One fill of liquid nitrogen must keep our vacuum trap cold for three hours. Please size the side wall of the pot that holds it. A flat lid and a flat floor, each 2 mm thick and cut to your diameter, are welded to its ends.

The pot hangs inside a round vessel, on the same axis, 176 mm across and 112 mm high. Gas enters and leaves through ports with a 66 mm bore, one in the vessel's lid and one in its side, and has to flow round the pot. The side port's neck reaches into the vessel and ends 80 mm from the axis. Two Ø12 tubes come through the pot's lid, 46 mm to one side of the axis and 21 mm either way from there. One of them reaches down inside.

Heat leaking in is estimated at 5 W, still to be tested. Boiling off a litre takes 161 kJ.

The pot is open to the air through its tubes, with high vacuum outside, so it carries 1 bar from within. It goes from room temperature to −196 °C at each fill. Helium tested; 40 a year.

Three hours at 5 W boil off 5 · 10 800/161 000 = 0.34 litre. I want a margin on that, because the 5 W is an estimate.

The tubes set the least diameter. Their outer sides lie √(46² + 21²) + 6 = 56.6 mm from the axis, and the long one must fit inside the wall. A tube of 120 mm with a 2 mm wall has an inner radius of 58 mm and clears it by 1.4 mm. It also leaves 28 mm to the vessel's wall all round, nearly four times the area of a port. To the side port's neck it leaves 20 mm, and round the neck's mouth that is π · 66 · 20 = 4150 mm², still more than the port's 3420 mm².

At 48 mm long it holds π/4 · 116² · 48 mm³ = 0.51 litre, or 4.5 hours. That counts from a pot that is full once it is cold. Cooling its 0.64 kg of steel, lid and floor included, takes about 0.64 · 85 = 54 kJ at each fill, which can boil off another 54/161 = 0.34 litre. So keep pouring until the pot stays full, and don't stop at a measured amount: the pot alone can take 0.85 litre, and the line you pour through boils off more while it cools. If only 0.51 litre reaches a warm pot, it could leave just 0.17 litre, or 1.5 hours. With lid and floor the pot is 52 mm high, so 60 mm of the vessel's height stays free for gas above and below.

The material is 304, which stays tough at −196 °C and welds tight. The wall is simply sawn from tube. One bar inside stresses it to 0.1 · 58/2 = 2.9 MPa round its girth. The flat lid and floor bend it far more where they are welded on, to about 6 · (0.1 · 58²/8)/2² = 63 MPa, still under a third of the 205 MPa at which 304 yields.

CAD program (CadQuery, mm):

```python
"""Trap pot. Holds 0.5 litre of liquid nitrogen, for about four and a half hours at 5 W. It hangs from two upright tubes, free to shrink."""

import cadquery as cq

WALL = 2
POT_D = 120
POT_H = 52

bore = POT_D - 2 * WALL
d = POT_D
length = POT_H - 2 * WALL

result = cq.Workplane("XY").circle(d / 2).circle(bore / 2).extrude(length)
```
